- Links one wheel's upright to the chassis of a 120 kg robot and takes the spring strut.
- Datum: x = 0 on the inner pivot axis, y = 0 in the middle.
- Inner pivots: 10 mm pins turn in bushes in two cheeks. The bushes' flanges face each other at y = ±89.
- Outer pivots: x = 132. 10 mm pins stand out of the upright from y = ±61 to ±77, with flanged bushes of 12 mm outside that end at ±62.
- Strut: its 10 mm pin is at x = 72, with the strut's 16 mm wide eye from y = 95 outward. It stands on the +y side at two corners and on the -y side at the others.
- The wheel drive swings between: keep |y| < 70 free from x = 20 to 38, |y| < 64 to x = 50, and |y| < 60 beyond.
- Shock: 1.6 kN up at the outer end, 3.0 kN down from the strut.
- Swings 19 degrees in all, in road dirt.
- 240 a year.

At 240 a year a forging die doesn't pay, so I mill the arm from 20 mm plate in 6061-T6 and anodise it.

The swinging drive rules out a solid plate. A cross bar joins the inner pivots, and two 15 mm legs run out from it. They start 72 mm from the middle and step in to 62 mm for the outer eyes, which are bored 12 mm for their bushes.

Both legs have a strut boss reaching y = 95, though only one is used. That makes one part fit all four corners.

The strut stands outside the legs, so the inner pivot beside it can see (1.4 + 3.0 × 103 / 92) / 2 = 2.4 kN. At x = 40 the leg then carries 96 N m on 15 × 20 mm, or 96 MPa.

The pins' shoulders lie in reamed 10 mm seats, 10 mm deep at the inner pivots and 14 at the strut, with M8 threads beyond. The seats take the bending, not the threads.

The model, in CadQuery:

```python
"""Lower wishbone."""

import cadquery as cq

PITCH = {3: 0.5, 4: 0.7, 5: 0.8, 6: 1, 8: 1.25}
TAP_DRILL = {3: 2.5, 4: 3.3, 5: 4.2, 6: 5, 8: 6.8}
PLAY = 0.1  # beside a turning eye
FOLD_PLAY = 0.3  # beside a folded cheek
ARM_LENGTH = 132
UPRIGHT_HALF = 61
ARM_T, LEG_W, ARM_FILLET, ARM_HEEL_R, ARM_TIP_R = 20, 15, 8, 3, 8
ARM_T, LEG_W, ARM_FILLET, ARM_HEEL_R, ARM_TIP_R = 20, 15, 8, 3, 8
LEG_INSIDE, LEG_FLARE = 72, (40, 60)  # the lower legs pass the drive as it steers
BUSH_D = 12
BUSH_FLANGE = 1
PIVOT_D = 10
PIVOT_THREAD = 13
PIVOT_LONG = 16
ARM_SEAT = 10
STRUT_SEATED = 14
EYE_Y = (UPRIGHT_HALF + BUSH_FLANGE + PLAY, UPRIGHT_HALF + PIVOT_LONG - 2 * PLAY)
BRACKET_T = 5
BRACKET_HALF = 95
ARM_HALF = BRACKET_HALF - BRACKET_T - BUSH_FLANGE - FOLD_PLAY
STRUT_ON_ARM = 72


def drill(x, y, diameter, depth):
    """A drill that enters at y and runs towards -y."""
    return cq.Workplane("XZ", origin=(x, y, 0)).circle(diameter / 2).extrude(depth)


def tap(x, y, size, depth):
    """A blind thread; its drill goes two pitches further."""
    return drill(x, y, size, depth).union(drill(x, y, TAP_DRILL[size], depth + 2 * PITCH[size]))


def pivot_seat(x, y, depth):
    """An ISO 7379 screw's shoulder lies in a reamed bore, with its thread beyond."""
    return drill(x, y, PIVOT_D, depth).union(tap(x, y - depth, 8, PIVOT_THREAD + 2))


def wishbone_plan():
    """Seen from above: a bar between the bracket's cheeks, and two legs.

    Corners are (x, y), or (x, y, radius) where they are rounded.
    """
    half, (eye_in, eye_out), tip, r = ARM_T / 2, EYE_Y, ARM_LENGTH + ARM_T / 2, ARM_FILLET
    outside, boss = LEG_INSIDE + LEG_W, (STRUT_ON_ARM - half, STRUT_ON_ARM + half)
    leg = [(-half, ARM_HALF), (half + 2, ARM_HALF), (half + 8, outside, r), (boss[0] - 8, outside, r), (boss[0], BRACKET_HALF), (boss[1], BRACKET_HALF),
           (tip - 2 * ARM_T, eye_out, r), (tip, eye_out), (tip, eye_in), (LEG_FLARE[1], eye_in, r), (LEG_FLARE[0], LEG_INSIDE, r), (half, LEG_INSIDE, r)]
    return [*leg, *[(x, -y, *rest) for x, y, *rest in reversed(leg)]]


half = ARM_T / 2
plan = wishbone_plan()
rounded = [corner[:2] for corner in plan if len(corner) == 3]

side_view = (
    cq.Workplane("XY")
    .box(ARM_LENGTH + ARM_T, 2 * BRACKET_HALF, ARM_T)
    .translate((ARM_LENGTH / 2, 0, 0))
    .edges("|Y and <X").fillet(ARM_HEEL_R)
    .edges("|Y and >X").fillet(ARM_TIP_R)
)

arm = (
    cq.Workplane("XY")
    .polyline([corner[:2] for corner in plan]).close()
    .extrude(half, both=True)
    .edges("|Z")
    .filter(lambda e: any(abs(e.Center().x - x) < 0.01 and abs(e.Center().y - y) < 0.01 for x, y in rounded))
    .fillet(ARM_FILLET)
    .intersect(side_view)
)

bores = (
    pivot_seat(0, ARM_HALF, ARM_SEAT)
    .union(drill(ARM_LENGTH, EYE_Y[1], BUSH_D, LEG_W))
    .union(drill(STRUT_ON_ARM, BRACKET_HALF, PIVOT_D, STRUT_SEATED))
    .union(drill(STRUT_ON_ARM, BRACKET_HALF, 8, BRACKET_HALF))  # the strut's threads run out through the legs
)

result = arm.cut(bores).cut(bores.mirror("XZ"))
```
